We need 400,000 of these a year, two for each hair straightener. The piece closes the arm's tip beyond the heated plate and keeps the floating plate unit in. Measure x from the plate's tip end outward and z from the plate's face, in mm.

The shell's rim is at z -5.8. Inside, at the rim, the shell is 30.4 wide and ends in an arc of radius 31.2 about x -20.4, with corners rounded to 2.6. Below the rim its sides close in by 1° and its tip by 4°. It has one boss for a 2.2 mm screw (head 4.2 x 1.8) at x 7.2, top at z -9. Two tabs of the plate unit, 5 wide at y ±7.5, reach to x 4.7. At rest their tops must be held at z -7.4, against about 1.3 N upward.

A loose end piece closes the plate. Its outer face is at x 1.2, it must not slide off, and it needs 0.4 for heat growth. The unit sinks by up to 1 mm in use. Hair slides over this area, the plate reaches 230 °C, and an equal arm closes at z 0.

Next to a 230 °C plate I choose PPS-GF40, moulded with a straight pull and parted at its flat face.

The base is a 1.6 mm skin, flush with the rim and 0.15 mm clear of the shell all round. Its underside lies at z -7.4, so it stops the two tabs at the right level. A 7 mm tube runs down to the shell's boss, and the screw's head sits in a 1.9 mm well, just below the surface, where hair cannot catch on it.

A ridge across the arm keeps the plate's end piece in. Its flat side faces that piece with a little over 0.4 mm of room for growth. It rises 4.6 mm above the rim to z -1.2. With the plate sunk by its full 1 mm, the face still stands 0.2 mm higher, so the plates close on the hair before the ridges do. The ridge is arched toward the tip, and its top edges are rounded so that hair slides over.

CAD program (CadQuery, mm):

```python
"""Tip retainer. Here x runs from the hinge's axis, so the plate's tip end is at x 215; z 0 is the plate's face."""

import math
import cadquery as cq

WALL = 1.8
SKIN = 1.6
DRAFT = 1
PLAY = 0.15
TOP, DEEP = 12, -22  # above and below all that is moulded
HALF = 17
TIP = 227.6
TIP_R = 33
TIP_LEAN = 4
RIM = -5.8
INSIDE_R = 2.2
CLEAR = 2.5
WELL_D, WELL, WELL_FLOOR, TUBE_D = 4.8, 1.9, 1.3, 7
TIP_SCREW = (222.2, 0, RIM - WELL)
PLATE_X = 160
PLATE_L = 110
END_CAP = 1.2
PLATE_ROOM = 0.4  # at each end, as the plate grows by 0.5 when hot
RIDGE_W = 3.1
RIDGE_ARCH = 0.6
RIDGE_R = 2.5
RIDGE_TOP = -1.2
RETAINER_FROM = PLATE_X + PLATE_L / 2 + END_CAP + PLATE_ROOM


def sin(angle):
    return math.sin(math.radians(angle))


def cos(angle):
    return math.cos(math.radians(angle))


def tan(angle):
    return math.tan(math.radians(angle))


def peg(x, y, d, end, root=DEEP, draft=0.6):
    """A round boss with draft from its root, d across at its free end."""
    height = abs(end - root)
    cone = cq.Solid.makeCone(
        d / 2 + height * tan(draft), d / 2, height, cq.Vector(x, y, root), cq.Vector(0, 0, end - root)
    )
    return cq.Workplane(obj=cone)


def well(x, y, seat):
    """The recess for a screw's head, and the hole through its floor."""
    hole = cq.Workplane("XY", origin=(x, y, seat + 1)).circle(CLEAR / 2).extrude(-3)
    return peg(x, y, WELL_D, seat, TOP).union(hole)


def plan(inset):
    """The tip's outline as a prism which narrows toward the back by the draft, with an arched tip that leans in."""
    top_half = HALF - inset + (TOP - RIM) * tan(DRAFT)
    deep_half = HALF - inset + (DEEP - RIM) * tan(DRAFT)
    arch = cq.Workplane(
        obj=cq.Solid.makeCone(
            TIP_R - inset - 35 * tan(TIP_LEAN),
            TIP_R - inset + 35 * tan(TIP_LEAN),
            70,
            cq.Vector(TIP - TIP_R, 0, RIM - 35),
            cq.Vector(0, 0, 1),
        )
    ).rotate((TIP - TIP_R, 0, 0), (TIP - TIP_R, 0, 1), 180)
    return (
        cq.Workplane("YZ", origin=(TIP - TIP_R, 0, 0))
        .polyline([(-deep_half, DEEP), (deep_half, DEEP), (top_half, TOP), (-top_half, TOP)])
        .close()
        .extrude(TIP_R)
        .intersect(arch)
        .edges()
        .filter(lambda e: e.Center().x > RETAINER_FROM and DEEP + 1 < e.Center().z < TOP - 1)
        .fillet(INSIDE_R + 0.4)
    )


# a skin that follows the rim inside the shell, with a tube under the screw
x, y, seat = TIP_SCREW
skin = (
    cq.Workplane("XY", origin=(RETAINER_FROM, 0, RIM - SKIN))
    .box(TIP - RETAINER_FROM, 50, SKIN, centered=(False, True, False))
    .union(peg(x, y, TUBE_D, seat - WELL_FLOOR, seat + 1))
    .intersect(plan(WALL + PLAY))
)

half, height = HALF - WALL - 0.3, RIDGE_TOP - RIM
top_half = half - height / tan(85)

# it stops the plate's end: flat on that side, arched toward the tip, and rounded all over
front = (
    cq.Sketch()
    .polygon([(-half, 0), (half, 0), (top_half, height), (-top_half, height), (-half, 0)])
    .vertices(">Y")
    .fillet(RIDGE_R)
)
front_plane = cq.Plane(
    origin=(RETAINER_FROM + 0.05, 0, RIM), xDir=(0, 1, 0), normal=(cos(DRAFT), 0, -sin(DRAFT))
)
ridge = (
    cq.Workplane("XY", origin=(RETAINER_FROM, 0, RIM))
    .moveTo(RIDGE_W - RIDGE_ARCH, -HALF)
    .threePointArc((RIDGE_W, 0), (RIDGE_W - RIDGE_ARCH, HALF))
    .lineTo(-RIDGE_W, HALF)
    .lineTo(-RIDGE_W, -HALF)
    .close()
    .extrude(height + 1, taper=10)
    .intersect(cq.Workplane(front_plane).placeSketch(front).extrude(2 * RIDGE_W))
    .edges()
    .filter(lambda e: e.Length() > half and e.Center().z > RIM + 1)
    .fillet(0.8)
)

retainer = skin.union(ridge).cut(well(*TIP_SCREW))

result = retainer
```
